- The link between shoulder and elbow of a desktop robot arm; one per arm, 60 a year.
- It spans 90 mm between two flat sheet-metal webs.
- Measured from each end: a plastic plug, 37.3 × 17.3 mm in section, goes 20 mm in and is bedded in epoxy. An M3 thread in each of the plug's narrow sides lies 5 mm from the end, on the middle line.
- Four servo leads run through, each threaded with its 9.9 × 5.75 mm plug on.
- Bending: 0.72 N m in steady use, across the 17.3 mm direction.
- Its weight hangs on the shoulder servo, which has little torque to spare, and its flex shows at the gripper.
- Handled by pupils, indoors.

Stiffness for little weight points to a thin metal tube. Stock 40 × 20 × 1.2 mm in 6063-T6 has a 37.6 × 17.6 mm inside, which leaves the plugs 0.15 mm all round for epoxy.

The section is 138 mm², so 90 mm weighs 34 g. Its section modulus is 958 mm³, and 720 N mm gives 0.75 MPa, so strength does not set the wall. A printed box of the same outside with a 2.4 mm wall would weigh 30 g but be about twenty times less stiff.

The work is two saw cuts and a 3.4 mm hole in each narrow side at both ends. Cuts and holes are deburred inside and out before anodising, as a burr would catch in the plugs' 0.15 mm gap or scratch a pupil. The holes lie 5 mm in, on the neutral line for this bending, and clear an M3 screw. The tube is anodised, as it is handled.

CAD program (build123d, mm):

```python
"""Upper arm tube."""

from build123d import *

UPPER_ARM = 164  # shoulder to elbow
CLEAR = {2: 2.4, 2.5: 2.9, 3: 3.4, 4: 4.5}
BRACKET_WEB = 37
TUBE_W, TUBE_H, TUBE_WALL, TUBE_R = 40, 20, 1.2, 0.4
UPPER_TUBE = UPPER_ARM - 2 * BRACKET_WEB
TUBE_SCREW_AT = 5  # from each end
length = UPPER_TUBE

with BuildPart() as link:
    with BuildSketch():
        RectangleRounded(TUBE_W, TUBE_H, TUBE_R)
        RectangleRounded(TUBE_W - 2 * TUBE_WALL, TUBE_H - 2 * TUBE_WALL, TUBE_R, mode=Mode.SUBTRACT)
    extrude(amount=length)
    with BuildSketch(Plane.YZ):
        with Locations((0, TUBE_SCREW_AT), (0, length - TUBE_SCREW_AT)):
            Circle(CLEAR[3] / 2)
    extrude(amount=TUBE_W / 2, both=True, mode=Mode.SUBTRACT)

result = link.part
```
